An aluminium piston must not rub on the wall of its cylinder, so it needs a bearing around its 13.4 mm skirt. The hard-anodised, greased bore measures 15.97 mm, and the piston's own lands are 15.75 mm. Above the shoulder on which the bearing sits there are 4.2 mm up to an air hole, and a magnet of 15.5 mm outside diameter takes 2 mm of that. The stroke is 5.25 mm, about three million times a year, and with the piston high an off-centre workpiece can press it against the wall with some 730 N while it stands still. We build 1,500 pistons a year, one bearing on each.

Acetal slides on an anodised bore without scoring it, and at 1,500 a year a ring turned from rod in one chucking needs no mould.

The ring's bore is 0.04 mm under the skirt's size, so it presses on, and the magnet above then shuts it in. The outside is turned to 15.88 mm, and the press widens it to about 15.92 mm. That leaves some 0.05 mm of play in the bore and stands about 0.08 mm proud of the piston's lands on each side.

It is 2 mm high, nearly all that magnet and air hole leave. Chamfers of 0.25 mm on both outer rims help it into the cylinder, and one inside helps it onto the skirt. About 1.5 mm of height bears, so the worst side load gives 730 / (15.88 x 1.5) = 31 MPa. That is high for a plastic bearing, and creep and wear need a test.

The part in build123d (millimetres):

```python
"""Guide ring."""

from build123d import *

SKIRT_D = 13.4
RING_D, RING_H, RING_PRESS, RING_LEAD = 15.88, 2, 0.04, 0.25  # the guide ring, shut in by the magnet

with BuildPart() as ring:
    with BuildSketch():
        Circle(RING_D / 2)
        Circle((SKIRT_D - RING_PRESS) / 2, mode=Mode.SUBTRACT)
    extrude(amount=RING_H)
    rims = ring.edges().filter_by(GeomType.CIRCLE).group_by(SortBy.RADIUS)
    chamfer([*rims[-1], rims[0].sort_by(Axis.Z)[0]], RING_LEAD)

result = ring.part
```
